- Joins the upper and lower skins of a drone arm from inside, and centres them on the arm's tube.
- Datum: arm axis at the root; x outward, y across, z up. The skins meet at z = 0.
- Skins: ASA, 1.2 mm thick. Outside 66 mm wide at x = 0, narrowing 1.6° per side, blended by 30 mm radii into a round pod, 112 mm across, centred at x = 428.
- A root fitting fills the skins from x = 0 to 5 and fixes them there.
- Tube: aluminium, 30 mm outside, x = 3 to 410.
- A motor mount 36 mm wide starts at x = 386. After this part is on, a 4 mm pin is driven into it along y at x = 398.
- Three leads run below the tube at y = -18 to -8.
- All parts warm by up to 40 °C in the sun.
- The skins carry no flight load.
- 300 needed yearly.

Skin and tube grow differently: about 72 millionths per degree x 428 mm x 40 °C = 1.2 mm at the pod. The liner is therefore bonded to the skins but slides on the tube, with a 30.5 mm bore.

It is a strip 12 mm high, 2 mm thick at the seam and down to 1.1 mm at its edges where the arm is slimmest, that follows the seam from x = 6 round the pod, so each skin gets 6 mm of lap. Six webs, 2 mm thick at the seam plane and 1.4 to 1.5 mm at the skins, reach from it round the tube, three above and three below. The lower ones begin at y = -6 and leave the leads free. Two 5 mm holes let the mount's pin through. They lie across the mould's pull, so they are drilled after moulding.

I mould it in ASA, the skins' own plastic, which bonds well and grows with them. The strip is drafted both ways from the seam plane, where the mould parts. A flat 0.7 mm deep on the pod's side keeps the gate's mark below the glued face.

CAD program (FreeCAD, mm):

```python
"""Arm liner. A strip inside the seam of the arm's shells, on arches round the tube."""

import math
import FreeCAD as App
import Part
from FreeCAD import Vector


def cos(degrees):
    return math.cos(math.radians(degrees))


def sin(degrees):
    return math.sin(math.radians(degrees))


def tan(degrees):
    return math.tan(math.radians(degrees))


DRAFT = 0.6
MOTOR_R, FOLD_R, DIHEDRAL = 700, 275, 7
ARM_L = round((MOTOR_R - FOLD_R) / cos(DIHEDRAL))
BOND_LINE = 0.15
STRIP_T = 2
STRIP_LAP = 6
ARM_D, ARM_TAPER, ARM_WALL = 66, 1.6, 1.2
POD_D, POD_CROWN, POD_BLEND = 112, 75, 30
LINER_START = 6  # just clear of the root fitting, which fills the skins up to x = 5
FORMER_X, FORMER_T, FORMER_STAGGER = (115, 230, 345), 2, 10  # pairs of arches carry the shells and slide on the tube, so the shells grow freely in the sun
LINER_FLAT = (20, 0.7)  # on the side of the pod; it keeps the mould's gate mark under the bonded face
FORMER_END_Y = -6
TUBE_D = 30
TUBE_PIN = (4, 36)  # a spring pin at each end of the tube sets the rotor's tilt without play
MOUNT_PIN_X = -30
STOCK_PLAY = 0.5
ORIGIN, X_AXIS, Z_AXIS = Vector(0, 0, 0), Vector(1, 0, 0), Vector(0, 0, 1)
SEAM_TURN = 135  # about x; it puts the seams of round faces below the strip, where the arches are open


def drafted(x, y, length, width, rise, angle=DRAFT):
    """A rectangle at z = 0 with its low corner at x, y, drawn up or down by rise. It narrows on the way; with a negative angle it widens."""
    side = 1 if rise > 0 else -1
    d = abs(rise) * tan(angle)
    low, high = sorted((-side * y, -side * (y + width)))
    wedge = Part.makeWedge(x, 0, low, low + d, x + d,
                           x + length, abs(rise), high, high - d, x + length - d)
    return wedge.rotated(ORIGIN, X_AXIS, side * 90)


def arm_form(inset=0):
    """A tapered tube blended into a barrel-shaped pod; at the root it runs on 10 past x = 0."""
    run_on, r = 10, ARM_D / 2 - inset
    # the barrel is tall enough for the blend to run clear of its rims
    h = POD_D / 2
    rim = POD_D / 2 - POD_CROWN + math.sqrt((POD_CROWN - inset) ** 2 - h ** 2)
    bottom, top = Vector(ARM_L, rim, -h), Vector(ARM_L, rim, h)
    side = Part.Arc(bottom, Vector(ARM_L, POD_D / 2 - inset, 0), top).toShape()
    ends = Part.makePolygon([top, Vector(ARM_L, 0, h), Vector(ARM_L, 0, -h), bottom])
    half = Part.Face(Part.Wire([side] + ends.Edges))
    pod = half.revolve(Vector(ARM_L, 0, 0), Z_AXIS, 360)
    tube = Part.makeCone(r + run_on * tan(ARM_TAPER), r - ARM_L * tan(ARM_TAPER), ARM_L + run_on,
                         Vector(-run_on, 0, 0), X_AXIS).rotated(ORIGIN, X_AXIS, SEAM_TURN)
    form = pod.fuse(tube)
    neck = [e for e in form.Edges if ARM_L - POD_D / 2 < e.CenterOfMass.x < ARM_L - 1]
    return form.makeFillet(POD_BLEND + inset, neck)


def arm_plan(inset, z=0, grow=0):
    """That form at its seam, drawn at height z and offset outwards by grow."""
    w, pod_r, blend_r = ARM_D / 2 - inset, POD_D / 2 - inset, POD_BLEND + inset
    pod = Vector(ARM_L, 0, z)
    normal = Vector(sin(ARM_TAPER), cos(ARM_TAPER), 0)
    along = Vector(-cos(ARM_TAPER), sin(ARM_TAPER), 0)
    # the centre of the blend, from the centre of the pod
    off = w * cos(ARM_TAPER) + blend_r - ARM_L * sin(ARM_TAPER)
    to_blend = normal * off + along * math.sqrt((pod_r + blend_r) ** 2 - off ** 2)
    blend = pod + to_blend
    out = to_blend * (1 / to_blend.Length)
    middle = normal + out
    middle = middle * (1 / middle.Length)

    root = Vector(0, w + grow / cos(ARM_TAPER), z)
    on_tube = blend - normal * (blend_r - grow)
    on_blend = blend - middle * (blend_r - grow)
    on_pod = pod + out * (pod_r + grow)
    tip = Vector(ARM_L + pod_r + grow, 0, z)

    def other(p):
        return Vector(p.x, -p.y, p.z)

    return Part.Wire([
        Part.LineSegment(other(root), root).toShape(),
        Part.LineSegment(root, on_tube).toShape(),
        Part.Arc(on_tube, on_blend, on_pod).toShape(),
        Part.Arc(on_pod, tip, other(on_pod)).toShape(),
        Part.Arc(other(on_pod), other(on_blend), other(on_tube)).toShape(),
        Part.LineSegment(other(on_tube), other(root)).toShape(),
    ])


def lap_strip(inset):
    """The blank of a strip that laps a seam at z = 0: thickest there, and drafted both ways. inset: that of its inner face."""
    up, down = [drafted(LINER_START, -POD_D, ARM_L + POD_D, 2 * POD_D, rise) for rise in (STRIP_LAP, -STRIP_LAP)]
    blank = up.fuse(down)
    for rise in (STRIP_LAP, -STRIP_LAP):
        inside = [arm_plan(inset), arm_plan(inset, rise, STRIP_LAP * tan(DRAFT))]
        blank = blank.cut(Part.makeLoft(inside, True, True))
    return blank


FORMER_BORE = TUBE_D + STOCK_PLAY
LINER_GATE = (ARM_L, POD_D / 2 - ARM_WALL - BOND_LINE - LINER_FLAT[1])
ARCHES = [(x - side * FORMER_STAGGER / 2, side) for x in FORMER_X for side in (1, -1)]  # side 1 is over the tube
LINER_HOLE_D = TUBE_PIN[0] + 1  # the mount's pin is driven through them
drilled_through = True

inset = ARM_WALL + BOND_LINE
arches = []
for x, side in ARCHES:
    y = -ARM_D if side > 0 else FORMER_END_Y
    arches.append(drafted(x - FORMER_T / 2, y, FORMER_T, 2 * ARM_D, side * ARM_D / 2))
liner = lap_strip(inset + STRIP_T).multiFuse(arches).removeSplitter()
bore = Part.makeCylinder(FORMER_BORE / 2, ARM_L, ORIGIN, X_AXIS)
liner = liner.cut(bore.rotated(ORIGIN, X_AXIS, SEAM_TURN))
liner = liner.common(arm_form(inset))
for rise in (STRIP_LAP, -STRIP_LAP):
    liner = liner.cut(drafted(LINER_GATE[0] - LINER_FLAT[0] / 2, LINER_GATE[1], LINER_FLAT[0], STRIP_T, rise, -DRAFT))
if drilled_through:
    for s in (-1, 1):
        liner = liner.cut(Part.makeCylinder(LINER_HOLE_D / 2, POD_D / 4,
                                            Vector(ARM_L + MOUNT_PIN_X, s * POD_D / 2, 0), Vector(0, -s, 0)))

result = liner
Part.show(result)
```
